Between titrations the tip of a burette has to be closed, so that it neither dries out nor drips. While the burette is in use, the same piece waits on a peg under the spout.

The tip's last 10 mm taper from 3.0 to 2.4 mm at the end; above that it widens to 4.4 mm within 9 mm. The peg points down and offers 5 mm of the same 6 % taper, from 2.92 mm at the level where the piece's mouth should stop to 2.62 mm at its end. The spout's underside is 2.3 mm above that level.

People pull it off with two fingers, often in wet gloves. It touches dilute acid, alkali and ethanol, and may be steamed at 121 °C. Quantity: 2,000 a year.

Both places have a 6 % taper, so a matching conical bore holds on each by wedging, with no catch and no loose seal. PP bears the liquids and the steam, and a plain core pin forms the bore.

The cone measures 2.9 mm at the level of the mouth. The tip's 2.4 mm end therefore goes in (2.9 − 2.4) / 0.06 = 8.3 mm before it wedges, a long contact for a good seal. The bore is 13.8 mm deep, so the tip never touches its end. On the peg the same cone is 0.02 mm tight over 4.5 mm. A flare of 0.5 mm at the mouth leads the tip in.

The body is 7.8 mm across and 15 mm long. For wet fingers it has a rim 12.8 mm across and 3.5 mm high at the mouth, which gives an edge to pull on and clears the spout when parked.

CAD program (CadQuery, mm):

```python
"""Tip cap, drawn upside down: its mouth is at z = 0 and its closed end on top; on the tip and the peg the mouth faces up."""

import cadquery as cq

CAP_R, CAP_BORE, CAP_L, CAP_RIM = 3.9, 2.9, 15, 6.4
LUER_TAPER = 0.06


def cap_r(depth):
    """The tip cap wedges on a cone of 6%: on its peg, and 8 deep on the tip's last 10."""
    return (CAP_BORE - LUER_TAPER * depth) / 2


cap = (
    cq.Workplane("XZ")
    .polyline([(CAP_BORE / 2 + 0.5, 0), (CAP_RIM, 0), (CAP_RIM - 0.1, 3.5), (CAP_R, 3.5), (CAP_R - 0.15, CAP_L), (0, CAP_L), (0, CAP_L - 1.2),
               (cap_r(CAP_L - 1.2), CAP_L - 1.2), (cap_r(0.5), 0.5)])
    .close()
    .revolve(360, (0, 0, 0), (0, 1, 0))
)
# the rim's upper edge, then the closed end
cap = cap.edges(cq.selectors.RadiusNthSelector(-2)).fillet(1)
cap = cap.edges(">Z").fillet(0.8)

result = cap
```
